Everything in our hand-held measuring head is mounted on one base. Datum: the sample tube's axis and the base's underside, y to the rear.

- Tube adapter, from below: shoulder 20 mm across and 2 mm thick, flush with the underside; above it a 9.96 mm spigot, ending 4 mm up. It must sit square, and central within 0.05 mm. Its M2 threads are at (±5.5, -5.5), screwed from above.
- Feet below, 7 mm across, threaded M3: (±19, -12) and (±19, 48).
- Motor spacers on top, M3 screws from above: (-18.2, 0) and (14.8, 0). Cable clip, likewise: (-7, 42).
- Cap over it, its bosses on the base's top: 2.9 mm screws from below at (0, -16) and (±10, 50). Inside, the cap leaves 49.4 x 78.4 mm, centred at y = 18.

Tubes are pushed on and pulled off with up to 20 N, and someone may lean on the head with 50 N. It gets wiped with ethanol. 250 a year.

The adapter's fit matters most, since probe and tube follow it. Its seat is reamed to 10 mm for the 9.96 mm spigot, and a 20.4 mm recess, 2 mm deep, takes the shoulder. All holes and the outline are milled from the underside in one set-up, so they are true to each other; then the top is faced.

Pushing a tube on presses the shoulder against the recess's floor, so the M2 screws carry only the pull. Leaning on the head loads that floor too: 50 / (π x 20.4 x 2) is 0.4 MPa in shear.

At 4 mm thick, the base keeps 2 mm above the recess for the M2 screws to clamp, and gives the M3 threads eight turns. Motor spacers and clip screw straight into it, so no nuts are needed underneath. Feet and cap get 3.4 mm clearance holes.

Aluminium 6061 keeps the head light in the hand, and black anodising stands up to wiping. The outline, 48.8 x 77.8 mm, leaves at least 0.3 mm to the cap all round.

CAD program (build123d, mm):

```python
"""Head base."""

from build123d import *

def grid(xs, ys):
    return [(x, y) for y in ys for x in xs]


def both(half, middle=0):
    return (middle - half, middle + half)


M3 = 3
M3_CLEAR = 3.4
M2_CLEAR = 2.3
HEAD_Y = 18
FEET = grid(both(19), both(30, HEAD_Y))
CAP_SCREWS = [(0, -16)] + grid(both(10), [50])
BASE, BASE_R, BASE_T = (48.8, 77.8), 3.5, 4
ADAPTER_SEAT = 10
SHOULDER_D = 20
SHOULDER_T = 2
SHOULDER_PLAY = 0.4
ADAPTER_SCREWS = grid(both(5.5), [-5.5])  # both in front, so that the adapter fits one way only: its own hole for the stirring wire must lie under the motor
WIRE_X = -1.7
POSTS = both(16.5)
CLIP_AT = (-7, 42)
BASE_TAPS = grid([WIRE_X + x for x in POSTS], [0]) + [CLIP_AT]

with BuildPart() as base:
    with BuildSketch(), Locations((0, HEAD_Y)):
        RectangleRounded(*BASE, BASE_R)
    extrude(amount=BASE_T)
    Hole(ADAPTER_SEAT / 2)
    Hole((SHOULDER_D + SHOULDER_PLAY) / 2, SHOULDER_T)
    with Locations(FEET + CAP_SCREWS):
        Hole(M3_CLEAR / 2)
    with Locations(ADAPTER_SCREWS):
        Hole(M2_CLEAR / 2)
    with Locations(BASE_TAPS):
        Hole(M3 / 2)

result = base.part
```
